- Sets by hand how fast trapped air leaves an air cushion, from shut to fully open.
- Datum: the seat, a 2 mm hole; distances run outward along the needle.
- From 0 to 2.8 mm it lies in a 3 mm bore.
- Guide bore 4.6 mm from 4.4 to 11 mm, then an M4 × 0.5 thread to 16.4 mm. The step at 11 mm must stop the needle from coming out.
- An O-ring, 3 mm bore and 1 mm cord, seals in the guide bore.
- A 2 mm thick lock nut sits on top, from 16.4 to 18.4 mm. The screwdriver must still reach the needle when it is shut.
- Air pressure: 2 MPa peak, estimated.
- Copper-based metals are barred.
- 12,000 a year; each cylinder has two.

Fine control comes from a slim cone on a fine thread. The cone slopes 15° a side, and one turn lifts it 0.5 mm. That opens π/4 × (2² − 1.73²) = 0.8 mm² of the seat. Four turns lift the 1 mm tip clear.

A 4.5 mm collar slides in the guide bore. Its top stands 9 mm from the seat when shut and meets the step at 11 mm after those four turns, so the needle stays captive. A groove with a 3 mm root in the collar squeezes the O-ring's cord from 1 to 0.8 mm.

The threaded end reaches 21 mm when shut, 2.6 mm above the lock nut. The 1.2 mm deep slot therefore stays wholly clear of it.

Free-cutting steel is turned from bar, the slot is sawn, and nickel plating protects it from rust.

CAD program (CadQuery, mm):

```python
"""Cushion needle.

z runs outward from the collar's top, which stands 9 mm from the seat when shut.
SPOT_R, SEAT_R and SHUT_R are distances from the air cylinder's axis.
"""

from math import radians, tan
import cadquery as cq

SPOT_R = 35.4
SEAT_D = 2
SEAT_R = 23
HEX_L = 4
GUIDE_THREAD = 5.4
NEEDLE_D, NEEDLE_PITCH, NEEDLE_L = 4, 0.5, 12  # M4 x 0.5
NEEDLE_NECK_D, NEEDLE_NECK_L = 3.3, 1.1
COLLAR_D, COLLAR_L, COLLAR_ROOT, COLLAR_GROOVE = 4.5, 2.8, 3, 1.5
STEM_D, TIP_D, CONE_ANGLE = 2.5, 1, 15
SLOT_W, SLOT_L = 0.8, 1.2
NEEDLE_TURNS = 4
SHUT_R = SPOT_R + HEX_L - GUIDE_THREAD - NEEDLE_TURNS * NEEDLE_PITCH  # the collar's top with the needle shut
CONE_TOP = SEAT_R - SHUT_R + (STEM_D - SEAT_D) / 2 / tan(radians(CONE_ANGLE))
CONE_TIP = SEAT_R - SHUT_R - (SEAT_D - TIP_D) / 2 / tan(radians(CONE_ANGLE))


def half_section(points):
    """Half of a round piece's section, from (diameter, z) corners."""
    return cq.Workplane("XZ").polyline([(d / 2, z) for d, z in points]).close()


def groove(outer, root, z, width):
    """Corners of a square groove."""
    return [(outer, z), (root, z), (root, z + width), (outer, z + width)]


land, edge = (COLLAR_L - COLLAR_GROOVE) / 2, (NEEDLE_D - NEEDLE_NECK_D) / 2
needle = (
    half_section([
        (0, CONE_TIP), (TIP_D, CONE_TIP), (STEM_D, CONE_TOP), (STEM_D, -COLLAR_L), (COLLAR_D, -COLLAR_L),
        *groove(COLLAR_D, COLLAR_ROOT, land - COLLAR_L, COLLAR_GROOVE), (COLLAR_D, 0),
        (NEEDLE_NECK_D, 0), (NEEDLE_NECK_D, NEEDLE_NECK_L), (NEEDLE_D, NEEDLE_NECK_L),
        (NEEDLE_D, NEEDLE_L - edge), (NEEDLE_NECK_D, NEEDLE_L), (0, NEEDLE_L),
    ])
    .revolve(360, (0, 0, 0), (0, 1, 0))
    .faces(">Z").workplane(origin=(0, 0, NEEDLE_L))
    .rect(COLLAR_D, SLOT_W)
    .cutBlind(-SLOT_L)
)

result = needle
```
